Pressing the middle of a rotary knob closes a contact on the circuit board beneath, and this part gives the press its feel and its return. Heights count from the board. A stem's foot rests 3.9 mm up and travels down 1.0 mm to its own stop. A bought conductive pill, 2.4 mm across and 0.5 mm thick, must bridge the board's pads before that stop. Round the stem stands a tube, 12 mm inside and 15.7 mm outside, with a channel under it 7 mm wide and 0.95 mm high, right across, to hold this part down. The press should take about 2 N, and the cap must not rattle at rest. It works from -30 to +80 °C; 120,000 are needed a year.

Spring, return and seat can be one piece of silicone, compression moulded on the pill. Silicone stays soft over the whole temperature range.

A conical web, 0.5 to 0.6 mm thick, carries a button 3.4 mm across. It buckles at an estimated 1.8 N, to be tested. The free height is 4.2 mm, so the stem preloads it by 0.3 mm and the cap cannot rattle.

The pill hangs 0.9 mm above the pads when free and 0.6 mm at rest. Contact thus comes after 0.6 mm of the stroke, and the soft button takes up the last 0.4 mm.

The foot is a strip 6.8 mm wide and 1 mm thick, with ends rounded to the tube's outside. The channel is 0.05 mm lower than the strip and pinches it on the board. A groove 1 mm wide and 0.3 mm deep along the underside lets air out, since a sealed dome would resist the press and stick down.

The part in CadQuery (millimetres):

```python
"""Cap dome."""

import cadquery as cq

MAT_T = 1
DOME_R = 3
DOME_H = 4.2
DOME_GAP = 0.9
PILL = (2.4, 0.5)
AIRWAY = (1, 0.3)
CAP_GUIDE = (7.85, 6)
CAP_STRIP = 6.8


def dome():
    """A web that buckles under a button, which carries a contact pill."""
    r, seat = PILL[0] / 2, DOME_GAP + PILL[1]
    return (
        cq.Workplane("XZ")
        .polyline([(0, seat), (r, seat), (r, 2.3), (r + 0.25, 2.3), (DOME_R - 0.65, MAT_T - 0.1), (DOME_R - 0.65, 0),
                   (DOME_R, 0), (DOME_R, MAT_T), (1.75, 2.75), (1.7, DOME_H), (0, DOME_H)])
        .close()
        .revolve(360, (0, 0, 0), (0, 1, 0))
    )


strip = cq.Workplane("XY").rect(20, CAP_STRIP).extrude(MAT_T)
airway = cq.Workplane("XY").rect(20, AIRWAY[0]).extrude(AIRWAY[1])

result = (
    cq.Workplane("XY")
    .circle(CAP_GUIDE[0])
    .circle(DOME_R - 0.2)
    .extrude(MAT_T)
    .intersect(strip)
    .union(dome())
    .cut(airway)
)
```
